- Closes the top of a lamp's pole, guides the sliding stem and carries its lock. Datum: the pole's top face.
- Pole: 26 mm across over its covering, tapped M22x1 inside, 14 mm deep.
- Stem: 12 mm across, on the same axis. It slides 350 mm and turns.
- The stem runs in an acetal bearing sleeve, 16.08 mm outside, 15 long, pressed in from below and flush with the collar's lower end.
- An O-ring, 12 x 1.5 mm, must drag on the stem so that it does not drop.
- Lock: an M5 thumbscrew pushing a loose pad, 4 mm across and 3 long, against the stem with 300 N.
- Lifted by the tip of its shade at full height, the lamp presses the bearing sideways with about 100 N.
- Yearly need: 3,000.

Everything here is round about one axis except the lock, so the collar is turned from C360 brass, cross-drilled, polished and lacquered.

Its spigot is threaded M22x1 and reaches 12 mm into the pole's 14 mm of thread, with a 2 mm relief so that the shoulder seats. The head is 29 mm across, 1.5 mm beyond the pole's covering all round.

The bore is 12.6 mm, so the stem runs on its bearing and never on brass. From below, a 16 mm bore takes the bearing; above it a 14.5 mm step, 2 mm high, takes the O-ring and squeezes it by 0.25 mm. The bearing closes that step, so no hidden groove has to be cut.

The M5 hole sits halfway up the 20 mm head, through one wall only. With the pad against the stem, 5.5 mm of wall is left for the screw's thread.

CAD program (CadQuery, mm):

```python
"""Collar."""

import cadquery as cq

FINE = 1  # pitch of the metric threads from M10 up
RELIEF_DROP, RELIEF_W = 1.5, 2  # their reliefs, on the diameter and along
EDGE = 0.4  # broken edges
SPIGOT_D = 22
SPIGOT_L = 12
COLLAR_D, COLLAR_H, COLLAR_EDGE = 29, 20, 0.8
COLLAR_BORE = 12.6  # clears the stem
LINER_D = 16
LINER_L = 15
GROOVE_D = 14.5
GROOVE_W = 2
SCREW_D = 5

collar = (
    cq.Workplane("XY")
    .circle(COLLAR_D / 2)
    .extrude(COLLAR_H)
    .faces(">Z")
    .edges()
    .fillet(COLLAR_EDGE)
    .faces("<Z")
    .edges()
    .chamfer(EDGE)
)

# relief and spigot
collar = (
    collar.faces("<Z")
    .workplane()
    .circle((SPIGOT_D - RELIEF_DROP) / 2)
    .extrude(RELIEF_W)
    .faces("<Z")
    .workplane()
    .circle(SPIGOT_D / 2)
    .extrude(SPIGOT_L - RELIEF_W)
    .faces("<Z")
    .edges()
    .chamfer(0.7 * FINE)
)

# stem bore, groove and liner seat
collar = (
    collar.faces(">Z")
    .workplane()
    .hole(COLLAR_BORE)
    .faces("<Z")
    .workplane()
    .hole(GROOVE_D, LINER_L + GROOVE_W)
    .faces("<Z")
    .workplane()
    .hole(LINER_D, LINER_L)
)
collar = collar.faces(">Z").edges(cq.selectors.RadiusNthSelector(0)).chamfer(EDGE)
collar = collar.faces("<Z").edges(cq.selectors.RadiusNthSelector(0)).chamfer(EDGE)

# screw hole, through one wall
screw = (
    cq.Workplane("YZ", origin=(0, 0, COLLAR_H / 2))
    .circle(SCREW_D / 2)
    .extrude(COLLAR_D)
)

result = collar.cut(screw)
```
